Power leads run along each inner wall of a drone's payload bay in an open groove 14 mm high, and a guard must keep them in it while leaving them visible. It is held by three M3 posts in a row, 25 mm apart, flush with the wall; from the middle post, the groove's lower edge is 13 mm up, the ceiling 32 mm up, and other frames begin 56 mm ahead and 76 mm behind. The guard also carries two stick-on cable clips, 12 × 11 mm, centred on the row of posts 43 mm to each side, and two guards per aircraft make 800 a year.

The leads press only lightly, so a 1.5 mm polycarbonate sheet is enough. It is flat and has no fine detail, which suits a steel-rule die.

The plate is 106 × 34 mm. Its lower strip is 12.5 mm high and left solid: it takes the three Ø3.4 screw holes and gives each 11 mm clip a full seat. The length follows from the clips, which end 49 mm from the middle.

Above the strip are four windows, 16 × 17 mm, through which the leads can be inspected. The 9 mm bars between them and the 4.5 mm strip along the top hold the leads in the groove. The plate is the same left and right of its middle, so one part serves both walls.

The model, in CadQuery:

```python
"""Baffle: the guard over the power leads. The origin is the plate's middle, 11 mm above the middle post; X runs along the wall, Y up."""

import cadquery as cq

PLATE = 1.5
M3_CLEAR = 3.4
BAFFLE = (106, 34)
BAFFLE_POSTS = [(-25, -11), (25, -11), (0, -11)]

windows = (
    cq.Workplane("XY")
    .pushPoints([(-37.5 + 25 * k, 4) for k in range(4)])
    .rect(16, 17)
    .extrude(PLATE)
    .edges("|Z")
    .fillet(3)
)

plate = (
    cq.Workplane("XY")
    .box(*BAFFLE, PLATE, centered=(True, True, False))
    .edges("|Z")
    .fillet(2)
    .cut(windows)
    .faces(">Z")
    .workplane(origin=(0, 0, PLATE))
    .pushPoints(BAFFLE_POSTS)
    .hole(M3_CLEAR)
)

result = plate
```
